Between the poles of an alternator's rotor, bare aluminium wedges keep the field coils from bulging at speed, and this liner insulates one coil side from one wedge. The coil's flat side lies 116 mm from the pole's centre plane, reaches from 128 to 170 mm above the shaft's axis along the pole and is 460 mm long; the wedge's flank is parallel to it at a distance of 1.5 mm, reaches from 125 to 168 mm and is 300 mm long, centred on the coil. At 120% speed the two wedge flanks, each at 45° to the wedge's radius, hold 59 kN outward; the field works at 73 V, and 2,400 liners are needed a year.

The liner must insulate while it is squeezed. Each flank presses with at most 59 / (2 x sin 45°) = 42 kN. The coil and the wedge face each other over 300 x 40 mm, so the pressure is 42,000 / 12,000 = 3.5 MPa. G10 glass laminate bears this many times over and doesn't creep out of the joint as a soft film could.

It is a plain strip, sawn from 1.5 mm sheet, which fills the gap. A thinner one would let the coil move before the wedge held it.

The strip is 320 mm long, 10 mm more than the wedge at each end. There the wedge's sharp sawn corners could otherwise reach the wires, and the overlap also lengthens the path over the surface from wedge to coil.

Its width of 43 mm covers the coil's side from 127 to 170 mm, so no wire on that side faces bare aluminium. It needs no holes, because the wedge's bolts pass between the coils.

The model, in OpenSCAD:

```openscad
// Wedge liner. The origin is the middle of the face that lies on the coil, 116 mm from the pole's
// centre plane and 148.5 mm above the shaft's axis; x runs outward along the pole, y along the shaft.

$fn = 96;

COIL_WEDGE_L = 300;
WEDGE_LINER_W = 43;
WEDGE_LINER_L = COIL_WEDGE_L + 20;
WEDGE_LINER_T = 1.5;

translate([-WEDGE_LINER_W / 2, -WEDGE_LINER_L / 2, 0])
    cube([WEDGE_LINER_W, WEDGE_LINER_L, WEDGE_LINER_T]);
```
